Design the plate that holds sheet metal down while a 60 mm round punch is pulled out of it. The sheet pushes up on it with at most 6.05 kN. Setters change it by hand, among oil and scale; we need 1,000 a year.

Measure down from its seat, a ring face of 89 mm bore in a 99 mm recess 4.5 mm deep. The punch tip rests at 10.6 mm, must stay 1.4 mm inside the plate, and can wander 0.1 mm sideways.

Four sprung clips have noses, rounded 2 mm beneath, at 48.3 mm radius and 5.5 mm down. Above each, a ramp at 35 degrees to the axis passes 48.7 mm radius at 4.35 mm. The seated plate spreads them 0.25 mm. For a change, the surrounding guide ends 4 mm down.

A 3 mm pin stands 3 mm out of the seat at 47.5 mm radius, 70 degrees anticlockwise from the punch's key, seen from above. The key can also stand 90 or 225 degrees clockwise.

The tip's resting place sets the thickness: 10.6 + 1.4 = 12 mm. I turn the plate from O1 tool steel, mill the notches, then harden and grind it, because sheet and scale rub on it.

The rim is 98.96 mm, which centres it in the recess. The 60.5 mm hole leaves 0.25 mm a side, more than the punch can wander. The 6.05 kN goes into about 1,200 mm² of seat, only 5 MPa.

Below the rim a 35 degree cone narrows to 96 mm and rests on the clips' ramps. The top edge has a lead-in 0.8 mm wide and 1.2 mm high, which spreads the clips.

With 8 mm of plate outside the guide at a change, fingers reach a groove 4 mm wide and 1.25 mm deep.

Three notches at 70, 160 and 295 degrees from the key suit its three positions. The lower face has none, so the pin keeps a reversed plate off its seat.

The part in OpenSCAD (millimetres):

```openscad
// Stripper plate. Heights run up from its lower face, so the seat lies at z = 12; the punch's key points along x.

$fn = 360;

FIT = 0.04;
PLAY = 0.2;
EDGE = 0.5;
SLOT_ANGLES = [0, -90, -225];
STRIPPER_D = 99;
STRIPPER_FACE_D = 96;
STRIPPER_T = 12;
STRIPPER_HOLE = 60.5;
STRIPPER_LEAD = 0.8;
STRIPPER_LEAD_H = 1.2;
STRIPPER_PROUD = 3;
GRIP_D = 93.5;  // finger groove
GRIP_LOW = 1.5;
GRIP_HIGH = 5.5;
INDEX_D = 3;
INDEX_PROUD = 3;
INDEX_R = 47.5;
INDEX_AT = 70;
INDEX_W = INDEX_D + 0.1;
INDEX_H = INDEX_PROUD + EDGE;
INDEX_ANGLES = [for (a = SLOT_ANGLES) INDEX_AT - a];  // a notch for each key slot
CLIP_T = 0.4;
CLIP_R = 49.7;
CLIP_BEND = 1.6;
CLIP_SLOPE = 35;
CLIP_RAMP = 1.3;
CLIP_TAIL_Z = 1.5;  // inside the guide's mouth, whose bore keeps the clips shut
CLIP_PRELOAD = 0.25;  // the seated plate spreads each clip so far, which brings its tail up to that bore
CLIP_ARC = CLIP_BEND + CLIP_T / 2;
CLIP_KNEE = CLIP_TAIL_Z + CLIP_BEND + CLIP_T + 2 * CLIP_ARC * sin(CLIP_SLOPE) + CLIP_RAMP * cos(CLIP_SLOPE);
STRIPPER_EDGE = STRIPPER_PROUD + CLIP_KNEE - CLIP_BEND * tan(CLIP_SLOPE / 2)
    - (CLIP_R + CLIP_PRELOAD - STRIPPER_D / 2) / tan(CLIP_SLOPE);
STRIPPER_WAIST = STRIPPER_EDGE - (STRIPPER_D - STRIPPER_FACE_D) / 2 / tan(CLIP_SLOPE);
eps = 0.01;

hole = STRIPPER_HOLE / 2;
face = STRIPPER_FACE_D / 2;
rim = (STRIPPER_D - FIT) / 2;

// A round-ended slot along x, from centre to centre.
module slot(start, end, width) {
    hull()
        for (x = [start, end])
            translate([x, 0]) circle(d = width);
}

module profile() {
    polygon([
        [hole, 0],
        [face - EDGE, 0],
        [face, EDGE],
        [face, GRIP_LOW],
        [GRIP_D / 2, GRIP_LOW],
        [GRIP_D / 2, GRIP_HIGH],
        [face, GRIP_HIGH],
        [face, STRIPPER_WAIST],
        [rim, STRIPPER_EDGE],
        [rim, STRIPPER_T - STRIPPER_LEAD_H],
        [rim - STRIPPER_LEAD, STRIPPER_T],
        [hole + EDGE, STRIPPER_T],
        [hole, STRIPPER_T - EDGE]
    ]);
}

difference() {
    rotate_extrude() profile();
    for (a = INDEX_ANGLES)
        rotate([0, 0, a])
            translate([0, 0, STRIPPER_T - INDEX_H])
                linear_extrude(height = INDEX_H + eps)
                    slot(INDEX_R - PLAY, STRIPPER_D, INDEX_W);
}
```
